- Rear plate of an aluminium motor housing, through which the housing hangs on a robot's arm.
- Datum: brush shaft's axis, x across, y to the rear, z up.
- The housing is a U of 1.5 mm sheet, 69 mm wide inside, with the underside of its top at z = 44.5 and inside bends of 1.5 mm. It ends at y = 115.
- The arm's end plate lies against y = 115. M4 screws come from behind at x = ±27.5, z = 20 and 37.
- An 8 mm cable sleeve enters at x = 0, z = 31.5, through a grommet for an 18 mm hole.
- A removable floor rises at 45 degrees to the plate's foot, with its inner face meeting y = 115 at z = 10. It needs two M4 fixings at x = ±12, 12 mm down the slope.
- Load at the arm's plate: 5.5 N m in pitch, from weight, brush push and brush torque.
- 200 a year.

Once the housing is closed, no spanner reaches the inside of this plate. All six threads are therefore clinched M4 nuts in 5.4 mm holes.

The pitch moment of 5.5 N m acts on two rows of screws 17 mm apart. That is 5.5 / 0.017 = 324 N a row, or about 160 N a screw, which is modest for M4. The plate is 1.5 mm 5052, like the housing, so the two weld together and weigh little at the end of the arm.

It is 69 mm wide and fits between the housing's walls. Its upper corners are rounded to 1.5 mm to follow the inside of the bends.

The lower end is bent forward at 45 degrees as a 20 mm tab. The floor lies on it from outside, and two of the nuts sit there. That saves a separate bracket and leaves the way open from below.

The 18 mm hole for the grommet lies between the screws. Everything is laser-cut flat, then bent once.

The part in CadQuery (millimetres):

```python
"""Head back."""

import math
import cadquery as cq

SHEET = 1.5
CLINCH_HOLE = {3: 4.2, 4: 5.4, 8: 10.5}
SIDES = (-1, 1)
ARM_TOP = 26
ARM_L = 412
END_PLATE_T = 3
HEAD_BOLTS = [(s * 27.5, z) for s in SIDES for z in (0, 17)]
HARNESS_Z = 11.5  # where the leads enter the head
REACH, DROP = 530, 20  # the brush shaft along and under the arm's axis
HEAD_W = 72
HEAD_BOTTOM = -30
HEAD_HEEL = 77
HEAD_TOP, HEAD_BACK = ARM_TOP + DROP, REACH - ARM_L - END_PLATE_T
HEAD_KNEE = HEAD_BOTTOM + HEAD_BACK - HEAD_HEEL  # where the floor's outer face, rising at 45 degrees, meets the plane of the plate's rear face
HEAD_TAB = 20
TAB_SCREWS = [(s * 12, 12) for s in SIDES]
HEAD_GROMMET_HOLE = 18


def cos(angle):
    return math.cos(math.radians(angle))


SLANT = cq.Plane(origin=(0, HEAD_BACK, HEAD_KNEE + SHEET / cos(45)), xDir=(1, 0, 0), normal=(0, 1, -1))  # where the floor lies on the back's tab; y runs down the slant

knee, toe = SLANT.origin, SLANT.toWorldCoords((0, HEAD_TAB, 0))
inner_knee = knee + cq.Vector(0, -SHEET, SHEET * math.tan(math.radians(22.5)))
inner_toe = toe - SLANT.zDir * SHEET

back = (
    cq.Workplane("YZ")
    .polyline([
        (toe.y, toe.z),
        (knee.y, knee.z),
        (HEAD_BACK, HEAD_TOP - SHEET),
        (HEAD_BACK - SHEET, HEAD_TOP - SHEET),
        (inner_knee.y, inner_knee.z),
        (inner_toe.y, inner_toe.z),
    ])
    .close()
    .extrude(HEAD_W / 2 - SHEET, both=True)
)
back = back.edges("|X").edges(cq.selectors.NearestToPointSelector(inner_knee.toTuple())).fillet(SHEET)
back = back.edges("|X").edges(cq.selectors.NearestToPointSelector(knee.toTuple())).fillet(2 * SHEET)
back = back.edges("|Y").fillet(SHEET)

bolt_holes = (
    cq.Workplane("XZ", origin=(0, HEAD_BACK, 0))
    .pushPoints([(x, z + DROP) for x, z in HEAD_BOLTS])
    .circle(CLINCH_HOLE[4] / 2)
    .extrude(SHEET)
)
grommet_hole = (
    cq.Workplane("XZ", origin=(0, HEAD_BACK, 0))
    .center(0, HARNESS_Z + DROP)
    .circle(HEAD_GROMMET_HOLE / 2)
    .extrude(SHEET)
)
tab_holes = (
    cq.Workplane(SLANT)
    .pushPoints(TAB_SCREWS)
    .circle(CLINCH_HOLE[4] / 2)
    .extrude(2 * SHEET, both=True)
)

result = back.cut(bolt_holes).cut(grommet_hole).cut(tab_holes)
```
